- Main housing of a pluggable optical transceiver; 200,000 a year. x runs rearward from the stop, z up from the nose's underside; mm.
- Cage: body 13.55 x 8.55 x 47.5, underside z 1.4; nose 14 wide at most. Underside open behind x 37.1.
- LC plugs: axes y ±3.125, z 5.75; ports 4.65–4.75 square.
- Optical units: 2.9 necks; 4.0 x 0.8 flanges from x 3.2. Their 5.6 headers, x 12–13.2, must not touch. A clamp presses the necks up at x 4.1–7.1.
- Board: z 3.65–4.65; 3.5 hole at x 21.5. Side notches, 1.6 long at x 34.2 and in to y ±4.8, hold it lengthwise. Its 4 x 4 chip, top z 5.55, x 27.5, sheds 0.5 W through a 1.2 pad.
- Cover: joins at z 3.65, and z 1.0 under the nose; M1.6 screws at x 21.5 and x -5.7, y ±4.4. Its rear edge, z 2.65–3.65, hooks into the side walls up to x 37.1.
- Handle: 0.9 wire, pivot x -8.5, z 1.65; 35 N forward. Shut, its legs rest against the nose at y ±6.4, and its 1.9 grip clicks in at x -6.6, z 11.6.
- Latch axles: 1.5 diameter, 6.6 long, x -3.6, z 1.75; 90 N rearward. The latch's 3.6 wide arm swings up 10 degrees against a 1.4 spring at x 5.6, which bears at z 8.2.
- Earthing band (collar): 0.12 thick, x 0–9, must not stand proud, save for the fingers that press on the cage. The side fingers' tips need a groove 0.3 deeper up to x 1.6. Two tabs on top, 0.9 wide at x 6.35, bend down from y ±4.6 outward.
- Label: 35 x 10.8 x 0.1, sunk in the top, centred on x 28.3.

Heat, shielding and two gauged ports point to zinc die casting, tumbled and nickel plated. A front slide draws the ports with 0.2 degrees of draft, from 4.75 at the mouth, which is the upper limit, to 4.67 at the end.

The neck is sunk 0.15, so the 0.12 band lies 0.03 below the body. Walls there are about 0.6.

A pedestal comes down to z 6.45. It leaves 0.9 for the 1.2 pad, which is squeezed and also presses the board down. A 3.2 boss passes through the board's hole and takes the middle screw. The optical units' upper halves lie in round seats, with grooves for their flanges, and the side walls are hollowed to clear the headers by 0.19.

Two lugs, 0.7 thick and 3.2 wide, stand ahead of the handle's wire. Each takes 17.5 N at 0.45 from its root: 7.9/0.26 = 30 MPa. The axle slots are 1.7 long and open downward, so the latch drops in before the cover closes them.

The model, in FreeCAD:

```python
"""Base."""

import FreeCAD as App
import Part
from FreeCAD import Vector
import math

GAP, PLAY, WALL, DRAFT, ROOT_R = 0.1, 0.2, 0.8, 1, 0.3  # castings: clearances, wall, draft and fillets
BODY_L, BODY_W, BODY_H, BODY_EDGE, BOTTOM = 47.5, 13.55, 8.55, 0.25, 1.4
TOP = BOTTOM + BODY_H
SEAM = BOTTOM + 2.25
NECK_L, NECK_EDGE = 9, 0.45
NECK_STEP = 0.15  # the collar lies sunk in the neck
GROOVE_L, GROOVE, GROOVE_Z = 1.6, 0.3, 9.1  # the tips of the side and lower fingers dip into a groove
TAIL_X, TAIL_CORNER, TAIL_Z = 40, (46.3, 3.4), 9  # the side walls sweep up at the rear
COVER_L, HOOK_X, HOOK_D = 35.75, 36.6, 1
RECESS_X, RECESS_L, RECESS_W, RECESS_R, RECESS = 28.3, 35.2, 11, 1.2, 0.25
CEILING = 9
OPEN_X, ROOM_W, LIP_Z = 37.1, 12.1, 7.4  # room for the host's connector, to SFF-8432
BULKHEAD_T = 0.7  # walls above and below the board close the electronics off from that room
FRONT, NOSE_W, NOSE_TOP, NOSE_EDGE, NOSE_R = -9.75, 13.7, 10.65, 0.45, 0.9
SCOOP_X, SCOOP_Z, STOP_Z = -8.1, 8.7, 4.2
PLATE = 1
PLATE_EDGE = 0.15
RISER_X = -1
ARROW_X, ARROW_L, ARROW_W, ARROW_DEPTH = -1.6, 1.8, 2.2, 0.1
RIDGE_R = 0.4  # the shut grip clicks in behind a ridge on the middle wall
BAY, BAY_Y, AXIS_Z, KEYWAY, LATCH_SLOT = 4.69, 3.125, 5.75, 3.45, 2.35
BAYS = (BAY_Y, -BAY_Y)  # transmit, receive
CATCH_X, CATCH_Z, WINDOW_X = FRONT + 3.4, 9.9, -2.9
BAY_END = CATCH_X + 8.7
KEYWAY_Z = 9.2
BAY_FLARE, BAY_DRAFT = 0.06, 0.2  # the slide's draft stays within the port's 4.65 to 4.75
BARREL_D = 2.9
FLANGE_X, FLANGE_D, FLANGE_T = 3.2, 4, 0.8
CAN_X, HEADER_X, UNIT_END = 7.5, 12, 13.2
CLAMP_X = FLANGE_X + FLANGE_T + GAP
CLAMP_L = 3
TUNNEL_Z = 4.6
HEADER_ROOM_L, HEADER_ROOM_W, HEADER_ROOM_Z = 1.8, 12.3, 7.6  # the side walls stand clear of the headers
BOARD_T = 1
ROUTER_R = 0.5
BOARD_TOP = SEAM + BOARD_T
NOTCH_X, NOTCH_L, NOTCH_Y, LEDGE_L, LEDGE_Y = 34.2, 1.6, 4.8, 3, 5.1
CHIP_X, CHIP, CHIP_H = 27.5, 4, 0.9
PAD_T, PAD_R, SQUEEZE = 1.2, 0.5, 0.3  # the pads are drawn unsqueezed
PEDESTAL_Z = BOARD_TOP + CHIP_H + PAD_T - SQUEEZE  # the chip's pad presses the board onto the cover's seat and ledges
CORE_D = 1.45
CORE_DEPTH = 4
SCREW_X = 21.5
BOSS_D = 3.2
NOSE_SCREW_X = -5.7
NOSE_SCREW_Y = 4.4
NOSE_SCREWS = [(NOSE_SCREW_X, way * NOSE_SCREW_Y) for way in (1, -1)]
WIRE, BAIL_X, BAIL_Z = 0.9, -8.5, 1.65
LEG_X = -1.9
LUG_Y = 3.9
LUG_W = 3.2
KEY_X = -3.6
KEY_W = 3.6
AXLE_D = 1.5
AXLE_L = 6.6
CHANNEL_Z = PLATE + AXLE_D + PLAY
SPRING_X = 5.6
SPRING_BORE = 1.8
SPRING_TOP = 8.2
TAB_X = 6.35
TAB_Y = 4.6
TAB_W = 0.9
POCKET = 0.85  # the depth under a tab
PLUG_W = 11.8


def block(x0, x1, width, z0, z1, y=0):
    """A box between two stations and two heights, centred on y."""
    return Part.makeBox(x1 - x0, width, z1 - z0, Vector(x0, y - width / 2, z0))


def polygon(points):
    """A flat face with straight sides."""
    return Part.Face(Part.makePolygon(points + points[:1]))


def rounded(length, width, lower, upper, z=0):
    """A rectangle with rounded corners."""
    corners = []
    for i, j, radius in ((-1, -1, lower), (1, -1, lower), (1, 1, upper), (-1, 1, upper)):
        corner = Vector(i * length / 2, j * width / 2, z)
        on_x = corner - Vector(i * radius, 0, 0)
        on_y = corner - Vector(0, j * radius, 0)
        inward = radius * (1 - math.sqrt(0.5))
        middle = corner - Vector(i * inward, j * inward, 0)
        corners.append((on_y, middle, on_x, radius) if i == j else (on_x, middle, on_y, radius))
    edges = []
    for (start, middle, end, radius), following in zip(corners, corners[1:] + corners[:1]):
        if radius > 0:
            edges.append(Part.Arc(start, middle, end).toShape())
        edges.append(Part.LineSegment(end, following[0]).toShape())
    return Part.Wire(edges)


def drafted(length, width, height, draft, lower=0, upper=0):
    """An upright block on the origin that narrows by the draft, with rounded corners at -y and +y."""
    inset = height * math.tan(math.radians(draft))
    foot = rounded(length, width, lower, upper)
    head = rounded(length - 2 * inset, width - 2 * inset, max(lower - inset, 0), max(upper - inset, 0), height)
    return Part.makeLoft([foot, head], True, True)


def along_x(shape, x, y, z):
    """Lay an upright shape along x: its x turns to y, its y to z."""
    shape.Placement = App.Placement(Vector(x, y, z), App.Rotation(Vector(1, 1, 1), 120))
    return shape


def envelope():
    """The outside that base and cover share: nose, groove, neck and body, with broken edges."""
    sunk = NECK_STEP + GROOVE
    parts = []
    for x0, x1, width, z0, z1, lower, upper in (
            (BAIL_X + LEG_X, 0, NOSE_W, 0, NOSE_TOP, PLATE_EDGE, NOSE_EDGE),
            (0, GROOVE_L, BODY_W - 2 * sunk, BOTTOM + sunk, TOP - NECK_STEP, NECK_EDGE, NECK_EDGE),
            (0, GROOVE_L, BODY_W - 2 * NECK_STEP, GROOVE_Z, TOP - NECK_STEP, GAP, NECK_EDGE),
            (GROOVE_L, NECK_L, BODY_W - 2 * NECK_STEP, BOTTOM + NECK_STEP, TOP - NECK_STEP, NECK_EDGE, NECK_EDGE),
            (NECK_L, BODY_L, BODY_W, BOTTOM, TOP, BODY_EDGE, BODY_EDGE)):
        half = width / 2
        section = polygon([Vector(x0, y, z) for y, z in (
            (lower - half, z0), (half - lower, z0), (half, z0 + lower), (half, z1 - upper),
            (half - upper, z1), (upper - half, z1), (-half, z1 - upper), (-half, z0 + lower))])
        parts.append(section.extrude(Vector(x1 - x0, 0, 0)))
    return parts[0].multiFuse(parts[1:]).removeSplitter()


def room():
    """The drafted hollow of the base, round its bulkhead, screw boss, heat pedestal and board posts."""
    lip_x, bulkhead_x, bulkhead_z, wall_x = BODY_L - WALL - GAP, OPEN_X - BULKHEAD_T, BOARD_TOP + PLAY, CLAMP_X + CLAMP_L
    foot = ROOM_W / 2
    head = foot - (CEILING - BOTTOM) * math.tan(math.radians(DRAFT))
    hollow = polygon([Vector(BAY_END, y, z) for y, z in (
        (-foot, BOTTOM), (foot, BOTTOM), (head, CEILING), (-head, CEILING))]).extrude(Vector(BODY_L, 0, 0))
    hollow = hollow.makeFillet(ROOT_R, [
        e for e in hollow.Edges if e.BoundBox.ZMin > CEILING - GAP and e.BoundBox.XLength > GAP])
    side = polygon([Vector(x, -BODY_W, z) for x, z in (
        (BAY_END, 0), (BODY_L, 0), (BODY_L, LIP_Z), (lip_x, LIP_Z), (lip_x - GAP, CEILING),
        (OPEN_X + GAP, CEILING), (OPEN_X, bulkhead_z), (bulkhead_x, bulkhead_z), (bulkhead_x - GAP, CEILING),
        (wall_x + GAP, CEILING), (wall_x - GAP, AXIS_Z), (BAY_END, AXIS_Z))]).extrude(Vector(0, 2 * BODY_W, 0))
    side = side.makeFillet(WALL / 2, [
        e for e in side.Edges if e.BoundBox.ZMin > CEILING - GAP and e.BoundBox.XLength < GAP])
    headers = drafted(HEADER_ROOM_L, HEADER_ROOM_W, HEADER_ROOM_Z - SEAM, DRAFT)
    headers.translate(Vector((HEADER_X + UNIT_END) / 2, 0, SEAM))
    boss = Part.makeCone(BOSS_D / 2, BOSS_D / 2 + CEILING * math.tan(math.radians(3 * DRAFT)), CEILING,
                         Vector(SCREW_X, 0, SEAM))
    pedestal = drafted(CHIP, CHIP, CEILING, -3 * DRAFT, PAD_R, PAD_R)
    pedestal.translate(Vector(CHIP_X, 0, PEDESTAL_Z))
    hollow = hollow.common(side).fuse(headers).cut(boss).cut(pedestal)
    # roots of the boss and the pedestal
    roots = App.BoundBox(SCREW_X - BOSS_D, -CHIP, CEILING - GAP, CHIP_X + CHIP, CHIP, CEILING + GAP)
    hollow = hollow.makeFillet(ROOT_R, [e for e in hollow.Edges if roots.isInside(e.CenterOfMass)])
    for z, length, y in ((BOARD_TOP + GAP, LEDGE_L, LEDGE_Y), (SEAM + GAP, NOTCH_L - PLAY, NOTCH_Y + GAP)):
        for way in (1, -1):
            post = drafted(length, ROOM_W - 2 * y, CEILING, -DRAFT, ROUTER_R, ROUTER_R)
            post.translate(Vector(NOTCH_X, way * ROOM_W / 2, z))
            hollow = hollow.cut(post)
    return hollow


def bay(y):
    """One LC bay: the square for the plug, the keyway for its latch and the channel for its ears."""
    core = drafted(BAY + BAY_FLARE, BAY + BAY_FLARE, BAY_END - FRONT, BAY_DRAFT, lower=ROOT_R)
    latch = drafted(KEYWAY + BAY_FLARE, KEYWAY_Z - AXIS_Z, BAY_END - FRONT, BAY_DRAFT, upper=ROOT_R)
    ears = drafted(BAY + BAY_FLARE, CATCH_Z - SCOOP_Z, WINDOW_X - FRONT, BAY_DRAFT)
    core = along_x(core, FRONT, y, AXIS_Z)
    latch = along_x(latch, FRONT, y, (AXIS_Z + KEYWAY_Z) / 2)
    ears = along_x(ears, FRONT, y, (SCOOP_Z + CATCH_Z) / 2)
    return core.fuse(latch).fuse(ears)


def at(x, z):
    """A point of the side view, on the plane it is extruded from."""
    return Vector(x, -NOSE_W, z)


stop_x, heel_x, heel_z = BAIL_X + LEG_X + WIRE / 2, COVER_L + PLAY, SEAM - HOOK_D - GAP
slot_x, slot_z = BAIL_X + (WIRE + PLAY) / 2, BAIL_Z + WIRE / 2
axle_slot = AXLE_D + PLAY

# the lower arc of the tail leaves the bottom smoothly
sweep_dx, sweep_dz = TAIL_CORNER[0] - TAIL_X, TAIL_CORNER[1] - BOTTOM
sweep_r = (sweep_dx ** 2 + sweep_dz ** 2) / (2 * sweep_dz)
sweep_turn = math.asin(sweep_dx / sweep_r) / 2
sweep_mid = (TAIL_X + sweep_r * math.sin(sweep_turn), BOTTOM + sweep_r - sweep_r * math.cos(sweep_turn))

# the upper arc of the tail ends upright at the rear face
tail_dx, tail_dz = BODY_L - TAIL_CORNER[0], TAIL_Z - TAIL_CORNER[1]
tail_r = (tail_dx ** 2 + tail_dz ** 2) / (2 * tail_dx)
tail_turn = math.asin(tail_dz / tail_r) / 2
tail_mid = (BODY_L - tail_r + tail_r * math.cos(tail_turn), TAIL_Z - tail_r * math.sin(tail_turn))

upper = Part.makePolygon([at(x, z) for x, z in (
    (BODY_L, TAIL_Z), (BODY_L, NOSE_TOP), (SCOOP_X, NOSE_TOP), (SCOOP_X, SCOOP_Z), (FRONT, SCOOP_Z),
    (FRONT, STOP_Z), (stop_x, STOP_Z), (stop_x, slot_z), (slot_x, slot_z), (slot_x, PLATE),
    (RISER_X, PLATE), (RISER_X, SEAM), (HOOK_X, SEAM))])
hook = Part.Arc(at(HOOK_X, SEAM), at(HOOK_X + (SEAM - heel_z) / 2, (SEAM + heel_z) / 2), at(HOOK_X, heel_z))
heel = Part.makePolygon([at(HOOK_X, heel_z), at(heel_x, heel_z), at(heel_x, BOTTOM), at(TAIL_X, BOTTOM)])
sweep = Part.Arc(at(TAIL_X, BOTTOM), at(*sweep_mid), at(*TAIL_CORNER))
tail = Part.Arc(at(*TAIL_CORNER), at(*tail_mid), at(BODY_L, TAIL_Z))
outline = Part.Wire(upper.Edges + [hook.toShape()] + heel.Edges + [sweep.toShape(), tail.toShape()])
side = Part.Face(outline).extrude(Vector(0, 2 * NOSE_W, 0))
for (x, z), radius in (((SCOOP_X, SCOOP_Z), NOSE_R), ((stop_x, slot_z), NOSE_R), ((RISER_X, SEAM), NOSE_R),
                       (TAIL_CORNER, NOSE_R), ((RISER_X, PLATE), ROOT_R)):
    corner = min(side.Edges, key=lambda e: (e.CenterOfMass - Vector(x, 0, z)).Length)
    side = side.makeFillet(radius, [corner])

base = envelope().common(side)
base = base.cut(block(stop_x, FRONT, PLUG_W + PLAY, 0, STOP_Z))  # it leaves a stop for each leg of the bail
ridge_l = 2 * BAY_Y - LATCH_SLOT
ridge_ends = [Vector(SCOOP_X, -ridge_l / 2, NOSE_TOP), Vector(SCOOP_X + 2 * RIDGE_R, -ridge_l / 2, NOSE_TOP)]
ridge_top = Vector(SCOOP_X + RIDGE_R, -ridge_l / 2, NOSE_TOP + RIDGE_R)
ridge = Part.Face(Part.Wire([
    Part.Arc(ridge_ends[0], ridge_top, ridge_ends[1]).toShape(),
    Part.LineSegment(ridge_ends[1], ridge_ends[0]).toShape(),
])).extrude(Vector(0, ridge_l, 0))
base = base.fuse(ridge).cut(room())
recess = Part.Face(rounded(RECESS_L, RECESS_W, RECESS_R, RECESS_R)).extrude(Vector(0, 0, -RECESS))
recess.translate(Vector(RECESS_X, 0, TOP))
base = base.cut(recess)
for y in (BODY_W / 2, -BODY_W / 2):  # pockets for the collar's tabs
    base = base.cut(block(TAB_X - (TAB_W + PLAY) / 2, TAB_X + (TAB_W + PLAY) / 2,
                          BODY_W - 2 * TAB_Y + PLAY, TOP - POCKET, TOP + POCKET, y))
for y, way in zip(BAYS, (1, -1)):
    base = base.cut(bay(y))
    base = base.cut(block(CATCH_X, WINDOW_X, BAY + GAP, CATCH_Z - GAP, NOSE_TOP, y))
    base = base.cut(block(FRONT, CATCH_X, LATCH_SLOT, CATCH_Z - GAP, NOSE_TOP, y))
    arrow = polygon([  # arrows: light out, light in
        Vector(ARROW_X - way * ARROW_L / 2, y, NOSE_TOP),
        Vector(ARROW_X + way * ARROW_L / 2, y - ARROW_W / 2, NOSE_TOP),
        Vector(ARROW_X + way * ARROW_L / 2, y + ARROW_W / 2, NOSE_TOP),
    ]).extrude(Vector(0, 0, -ARROW_DEPTH))
    # seat of an optical unit
    seat = along_x(Part.makeCylinder(BARREL_D / 2, CAN_X - BAY_END), BAY_END, y, AXIS_Z)
    # groove for its flange
    groove = along_x(Part.makeCylinder(FLANGE_D / 2 + GAP, FLANGE_T + GAP), FLANGE_X - GAP / 2, y, AXIS_Z)
    base = base.cut(arrow).cut(seat).cut(groove)

# lugs ahead of the bail's pivot; channel for the key, slots for its axles, pocket for its spring
for y in (LUG_Y, -LUG_Y):
    base = base.fuse(block(FRONT, slot_x - WIRE - PLAY, LUG_W, PLATE, CHANNEL_Z, y))
base = base.removeSplitter()
base = base.cut(block(FRONT, KEY_X, KEY_W + PLAY, 0, CHANNEL_Z))
base = base.cut(block(KEY_X - axle_slot / 2, KEY_X + axle_slot / 2, AXLE_L + 2 * PLAY, 0, CHANNEL_Z))
base = base.cut(block(KEY_X + axle_slot / 2, BAY_END, KEY_W + PLAY, 0, TUNNEL_Z))
spring = Part.makeCylinder(SPRING_BORE / 2, SPRING_TOP - AXIS_Z, Vector(SPRING_X, 0, AXIS_Z))
base = base.cut(spring)
for places, z, depth in (([(SCREW_X, 0)], SEAM, CORE_DEPTH), (NOSE_SCREWS, PLATE, AXIS_Z - BAY / 2 - PLATE + GAP)):
    for x, y in places:  # cored holes for the screws
        core = Part.makeCone(CORE_D / 2, CORE_D / 2 - depth * math.tan(math.radians(DRAFT / 2)), depth, Vector(x, y, z))
        base = base.cut(core)

result = base.removeSplitter()
Part.show(result)
```
